A serving robot's trays and head stand on two aluminium uprights, each 20 x 60 in section. Two screws into its end hold each upright to a steel deck, which isn't enough when a guest leans on the head: that brings 22 N m to each foot fore and aft, or 12 N m sideways. Brace it.

Datum: middle of the upright's inner face, at the deck's upper side. In that face are M5 threads at heights 29 and 119, 20 to each side. The deck has three M5 threads 27 inward, at 0 and 50 to each side.

The same part carries the edge of a plastic well that catches spills. Its two tabs, 18 wide, rest at height 151, beside the upright, 12 outward and 54 to each side of the middle, and are held by M3 screws from above. Four thousand a year, indoors, sometimes damp.

Three faces have to be joined: deck, upright and the well's tabs. A strip bent to a Z does it in one piece, in 3 mm mild steel, laser-cut and zinc-plated.

The lower flange runs 47 mm inward along the deck, under three screws. The web lies on the upright's inner face and takes four M5 screws. The upper flange turns outward at 151 mm and has two tapped M3 holes for the well. Because it would run into the upright, a gap 66 mm wide is cut from it and from the top of the web, 3 mm clear on each side.

At 140 mm width the deck screws stand 100 mm apart, which suits the fore-and-aft moment. Sideways, 12 N m over 37 mm gives 324 N at the deck screws. With a lever of 24 mm that bends the lower flange at 37 MPa, against a yield of 235.

The model, in FreeCAD:

```python
"""Upright foot, in the robot's coordinates: the brief's datum lies at (197, 0, 311), X points outward and Z up."""

import FreeCAD as App
import Part
from FreeCAD import Vector

SEAM_Z = 303
WAIST_Z = 465
WALL = 3
PLATE_T = 5
BRACKET_T = 3
CLEAR = {3: 3.4, 4: 4.5, 5: 5.5, 6: 6.6}
DECK_Z = SEAM_Z + WALL
DECK_TOP = DECK_Z + PLATE_T
UPRIGHT_X = 197
UPRIGHT_W = 60
UPRIGHT_SLOT = 20
FOOT_W, FOOT_TOE_X, FOOT_TAB_X, FOOT_TOP = 140, 150, 218, WAIST_Z - WALL
FOOT_SCREWS = [(170, y) for y in (-50, 0, 50)]
FOOT_LEVELS = (340, 430)
WELL_SCREWS = [(209, -54), (209, 54)]


def slab(x0, x1, y0, y1, z0, z1):
    return Part.makeBox(x1 - x0, y1 - y0, z1 - z0, Vector(x0, y0, z0))


def holes(piece, spots, way, d, depth):
    """Holes in the piece, to this depth on both sides of the spots."""
    return piece.cut([Part.makeCylinder(d / 2, 2 * depth, spot - way * depth, way) for spot in spots])


def round_bends(piece, corners, radius):
    """Round the edges along Y that pass through these (x, z) corners."""
    edges = [e for e in piece.Edges
             if any(e.CenterOfMass.distanceToPoint(Vector(x, 0, z)) < 0.01 for x, z in corners)]
    return piece.makeFillet(radius, edges)


half = BRACKET_T / 2
web = UPRIGHT_X - half
back, front = web - half, web + half

# A strip, bent with an inside radius of one thickness
outline = [
    (FOOT_TOE_X, DECK_TOP),
    (front, DECK_TOP),
    (front, FOOT_TOP - BRACKET_T),
    (FOOT_TAB_X + 2, FOOT_TOP - BRACKET_T),
    (FOOT_TAB_X + 2, FOOT_TOP),
    (back, FOOT_TOP),
    (back, DECK_TOP + BRACKET_T),
    (FOOT_TOE_X, DECK_TOP + BRACKET_T),
]
profile = Part.makePolygon([Vector(x, -FOOT_W / 2, z) for x, z in outline + outline[:1]])
foot = Part.Face(profile).extrude(Vector(0, FOOT_W, 0))
foot = round_bends(foot, [(back, DECK_TOP + BRACKET_T), (front, FOOT_TOP - BRACKET_T)], BRACKET_T)
foot = round_bends(foot, [(front, DECK_TOP), (back, FOOT_TOP)], 2 * BRACKET_T)

foot = foot.cut(slab(web - 5, FOOT_TAB_X + 5, -UPRIGHT_W / 2 - 3, UPRIGHT_W / 2 + 3, FOOT_TOP - 12, FOOT_TOP + 1))
foot = holes(foot, [Vector(x, y, DECK_TOP) for x, y in FOOT_SCREWS], Vector(0, 0, 1), CLEAR[5], BRACKET_T)
foot = holes(foot, [Vector(web, y, z) for z in FOOT_LEVELS for y in (-UPRIGHT_SLOT, UPRIGHT_SLOT)], Vector(1, 0, 0), CLEAR[5], BRACKET_T)
foot = holes(foot, [Vector(x, y, FOOT_TOP) for x, y in WELL_SCREWS], Vector(0, 0, 1), 3, BRACKET_T)

result = foot.removeSplitter()
Part.show(result)
```
